- Last pinion of a small servo's gear train: it takes torque from a wheel fixed on it and drives the output wheel at 32:11.
- Datum: outer face of its own wheel, z away from that face along the axis.
- Its wheel is 1.5 thick, from z 0 to 1.5, and must be fixed to it without slip at 0.15 N m.
- Output wheel: 32 teeth, module 0.4, 20 degrees, profile shift -0.5, centre distance 8.60, from z 1.8 to 4.5. Backlash about 0.016.
- It turns on a fixed steel pin, 1.494 across, which enters from the far end.
- Neighbours limit it to between z -0.1 and z 4.8.
- About 580 rpm, reversing, in grease; 3,000 a year.

The ratio gives 11 teeth, and the fixed centre distance asks for a shift of +0.5 against the wheel's -0.5. That also prevents undercut.

At 0.15 N m, friction included, the teeth carry 0.15 / 0.0022 = 68 N, about 1,300 MPa on flanks 2.7 wide. So the steel is 16MnCr5, turned, reamed, hobbed and case-hardened to 60 HRC.

The teeth run the whole 4.75 length. Over the first 1.5 they are turned down to the 4.4 pitch circle and pressed into a matching hole in the wheel. One hobbing thus makes both the gear and its drive, and the shoulder seats the wheel.

The bore is 1.5, for 0.006 of play on the pin, with a 0.3 chamfer at the end that meets the pin first. Hardening moves the bore by almost 0.01, so it is lapped to a plug gauge after pressing.

The model, in CadQuery:

```python
"""Third pinion."""

import math
import cadquery as cq

pressure_angle = 20
coarse = 0.4
close = 0.008
module, teeth, shift, tip_d, thinning = coarse, 11, 0.5, 5.55, close
pitch_d = module * teeth
root_d = module * (teeth - 2.5 + 2 * shift)

lead_in = 0.15
seat_lead_in = 0.3
third_wheel_w = 1.5
third_pinion_l = 4.75
pin_bore = 1.5


def polar(radius, degrees):
    return radius * math.cos(math.radians(degrees)), radius * math.sin(math.radians(degrees))


def tooth_gaps(length):
    """The gaps between involute teeth, with a tooth on +x."""
    alpha = math.radians(pressure_angle)
    base, root, tip = pitch_d / 2 * math.cos(alpha), root_d / 2, tip_d / 2 + 0.02
    thickness = module * (math.pi / 2 + 2 * shift * math.tan(alpha)) - thinning

    def half_gap(r):
        roll = math.acos(min(1, base / r))
        return 180 / teeth - math.degrees(thickness / pitch_d + math.tan(alpha) - alpha - math.tan(roll) + roll)

    foot = max(base, root)
    radii = [foot + (tip - foot) * (k / 4) ** 2 for k in range(5)]
    lower = [polar(r, -half_gap(r)) for r in radii]
    upper = [polar(r, half_gap(r)) for r in reversed(radii)]

    gap = cq.Workplane("XY").moveTo(*polar(root, -half_gap(root)))
    if root < foot:
        gap = gap.lineTo(*lower[0])
    gap = (
        gap.spline(lower[1:], includeCurrent=True)
        .lineTo(tip + module, 0)
        .lineTo(*upper[0])
        .spline(upper[1:], includeCurrent=True)
    )
    if root < foot:
        gap = gap.lineTo(*polar(root, half_gap(root)))
    gap = gap.threePointArc((root, 0), polar(root, -half_gap(root))).close().extrude(length)

    return (
        cq.Workplane("XY")
        .polarArray(0, 180 / teeth, 360, teeth)
        .eachpoint(lambda loc: gap.val().moved(loc))
    )


length = third_pinion_l
stub_l = third_wheel_w
bore = pin_bore

stub, tip = pitch_d / 2, tip_d / 2
result = (
    cq.Workplane("XZ")
    .polyline([(bore / 2, 0), (stub - lead_in, 0), (stub, lead_in), (stub, stub_l), (tip, stub_l),
               (tip, length - lead_in), (tip - lead_in, length),
               (bore / 2 + seat_lead_in, length), (bore / 2, length - seat_lead_in)])
    .close()
    .revolve(360, (0, 0, 0), (0, 1, 0))
    .cut(tooth_gaps(length))
)
```
